Two folding blades are pinned to a drone's rotor hub. Each pivot is a hardened screw with a 10 mm shank, held by the hub below the blade. Above the blade, the shank needs a second support, and this part gives it.
- Pivots: two, parallel, 88 mm apart.
- Each blade pulls outward with up to 5.9 kN; half of that reaches this part.
- The screw heads are 16 mm across and bear on its top. Steel sleeves round the shanks, also 16 mm across, carry it from below and keep it clear of the blade roots. The shanks leave 4 mm of height for it.
- Each blade's round root, 38 mm across, lies below it.
- Folded blades rise at its sides: stay within 20 mm of the line through the pivots.
- Turns at about 2,400 rpm under this pull, in rain and spray.
- 8,000 a year.

The two blades pull in opposite directions, so this part is a tie between two pins. A flat plate is enough, and at 8,000 a year it is stamped from 5052-H32 sheet, which resists wet and chemicals well.

It fills the 4 mm that the shanks leave. It is 38 mm wide, as wide as the blade roots, and 126 mm long with well-rounded ends. The holes are 10.1 mm, a close fit on the shanks, so that the plate takes its share of the pull.

Half of 5.9 kN is 2.95 kN. On the hole's edge that gives 2,950 / (10 × 4) = 74 MPa. Beside the hole, (38 - 10.1) × 4 = 112 mm² remain, at 26 MPa. Both are well below the sheet's yield. The plate is the same from either end and either face, so it adds no imbalance and cannot be fitted wrongly. It is tumbled and powder-coated, with the holes masked, and on both faces a ring round each, 18 mm across, so that the 16 mm heads and sleeves stay clear of the coat's edge. A coat of 0.06 to 0.1 mm would shrink the holes to between 9.9 and 9.98 mm, too tight for the shanks, and under the screw heads it would creep and let the screws slacken.

The model, in CadQuery:

```python
"""Clamp plate."""

import cadquery as cq

PIVOT_R = 44
PIVOT_BOSS = 19
PLATE_T = 4
PIVOT_BOLT = (10, 25, 8, 13)

PLATE_CORNER, PLATE_HOLE = PIVOT_BOSS - 1, PIVOT_BOLT[0] + 0.1

result = (
    cq.Workplane("XY")
    .box(2 * (PIVOT_R + PIVOT_BOSS), 2 * PIVOT_BOSS, PLATE_T, centered=(True, True, False))
    .edges("|Z")
    .fillet(PLATE_CORNER)
    .cut(
        cq.Workplane("XY")
        .pushPoints([(-PIVOT_R, 0), (PIVOT_R, 0)])
        .circle(PLATE_HOLE / 2)
        .extrude(PLATE_T)
    )
)
```
